This is the middle of a servo motor's frame. It grips the wound stator, takes its heat, and joins the end shield to the front flange. Datum: its rear face on the axle, z toward the front, in mm.
- Stator: steel, 56 across (js7), 34 long, from z 3.2. It must not turn under 2.4 N m with the body at 110 °C.
- Rear spigot 55.95 and front spigot 54.95, each 3 long with an O-ring. The front flange's face is at z 40.5.
- Four M3 tie screws run through on a 62 circle, at 58° and every 90°. On the same circle, at 32° and every 90°, screw tips reach in to z 3.9.
- Four M5 screws, heads 8.5 across, sit in front on a 70 circle at 45°; their key comes from behind, along the body.
- Room: a 61 square pocket with R5 corners.
- 1,000 a year.

Screws and a key have to pass along the whole length, so the outline is the same everywhere and an extrusion gives it directly. I saw 6063 profile to 40.5 mm, face it and bore it.

The section is 60 mm square. Its corners are relieved by 10.5 mm with a 6 mm radius, which lets the M5 heads and their key through and still leaves 2 mm to the bore. Eight 3.4 mm channels take the tie screws and the other screws' tips.

The stator seat is bored to 55.9 mm, 0.1 mm tight. Aluminium grows more than steel: over 90 °C of warming the fit loses about 0.06 mm, so it still grips at 110 °C. The body is heated to 150 °C to let the stator in. It enters from the rear, through a 56 mm mouth, and stops on the step to the 55 mm front bore. Four shallow flutes mark one side.

The model, in FreeCAD:

```python
"""Motor body."""

import math
import FreeCAD as App
import Part
from FreeCAD import Vector

POCKET_DEPTH = 28
SHRINK = 0.1  # a JS7 seat on a js7 stator: the aluminium body still grips at 110 C, its limit
SPIGOT_L = 3
CLEAR = {2.5: 2.7, 3: 3.4, 4: 4.5, 5: 5.5}
FRAME, RELIEF, RELIEF_R, LOBE_R = 60, 10.5, 6, 2.5
FLANGE_T = 7
REAR_X = -43
COVER_L = 19
SHIELD_T = 4.5
SHIELD_X = REAR_X + COVER_L
BODY_X, FLANGE_X = SHIELD_X + SHIELD_T, POCKET_DEPTH - FLANGE_T
BODY_L = FLANGE_X - BODY_X
LOBE_PCD, COVER_ANGLE, TIE_ANGLE = 62, 32, 58
FLUTE_W, FLUTE_DEPTH, FLUTE_HEIGHTS = 1.2, 0.8, (-16.2, -14.1, 14.1, 16.2)
FRONT_SPIGOT_D = 55
STATOR_D = 56
STACK_L = 34
STACK_X = BODY_X + SPIGOT_L + 0.2
EDGE = 0.5
# the (radius, z) corners of the bore, with a chamfer at each mouth
BODY_INSIDE = [
    (STATOR_D / 2 + EDGE, 0),
    (STATOR_D / 2, EDGE),
    (STATOR_D / 2, STACK_X - BODY_X),
    ((STATOR_D - SHRINK) / 2, STACK_X - BODY_X),
    ((STATOR_D - SHRINK) / 2, STACK_X + STACK_L - BODY_X),
    (FRONT_SPIGOT_D / 2, STACK_X + STACK_L - BODY_X),
    (FRONT_SPIGOT_D / 2, BODY_L - EDGE),
    (FRONT_SPIGOT_D / 2 + EDGE, BODY_L),
]


def polar(radius, angle):
    return radius * math.cos(math.radians(angle)), radius * math.sin(math.radians(angle))


def around(pcd, first, count):
    return [polar(pcd / 2, first + k * 360 / count) for k in range(count)]


COVER_HOLES, TIE_HOLES = around(LOBE_PCD, COVER_ANGLE, 4), around(LOBE_PCD, TIE_ANGLE, 4)


def frame_outline():
    """The motor's square, with its corners relieved for the flange screws."""
    side = FRAME / 2
    inner = side - RELIEF
    centre = inner + RELIEF_R
    lobe, flat = side - LOBE_R, inner - LOBE_R
    s = math.sqrt(0.5)
    # one side and the corner after it, repeated four times
    quarter = [
        Part.LineSegment(Vector(side, -flat, 0), Vector(side, flat, 0)),
        Part.Arc(Vector(side, flat, 0), Vector(lobe + LOBE_R * s, flat + LOBE_R * s, 0), Vector(lobe, inner, 0)),
        Part.LineSegment(Vector(lobe, inner, 0), Vector(centre, inner, 0)),
        Part.Arc(
            Vector(centre, inner, 0),
            Vector(centre - RELIEF_R * s, centre - RELIEF_R * s, 0),
            Vector(inner, centre, 0),
        ),
        Part.LineSegment(Vector(inner, centre, 0), Vector(inner, lobe, 0)),
        Part.Arc(Vector(inner, lobe, 0), Vector(flat + LOBE_R * s, lobe + LOBE_R * s, 0), Vector(flat, side, 0)),
    ]
    edges = [
        g.toShape().rotated(Vector(0, 0, 0), Vector(0, 0, 1), 90 * k)
        for k in range(4)
        for g in quarter
    ]
    return Part.Face(Part.Wire(edges))


def extrusion():
    """The extruded section: the frame with eight screw channels, and two pairs of flutes on one side."""
    frame = frame_outline().extrude(Vector(0, 0, BODY_L))
    channels = [
        Part.makeCylinder(CLEAR[3] / 2, BODY_L + 2, Vector(x, y, -1))
        for x, y in COVER_HOLES + TIE_HOLES
    ]
    flutes = [
        Part.makeBox(2 * FLUTE_DEPTH, FLUTE_W, BODY_L + 2, Vector(-FRAME / 2 - FLUTE_DEPTH, h - FLUTE_W / 2, -1))
        for h in FLUTE_HEIGHTS
    ]
    return frame.cut(channels + flutes)


corners = [(0, 0), *BODY_INSIDE, (0, BODY_L), (0, 0)]
section = Part.Face(Part.makePolygon([Vector(r, 0, z) for r, z in corners]))
bore = section.revolve(Vector(0, 0, 0), Vector(0, 0, 1), 360)

result = extrusion().cut(bore)
Part.show(result)
```
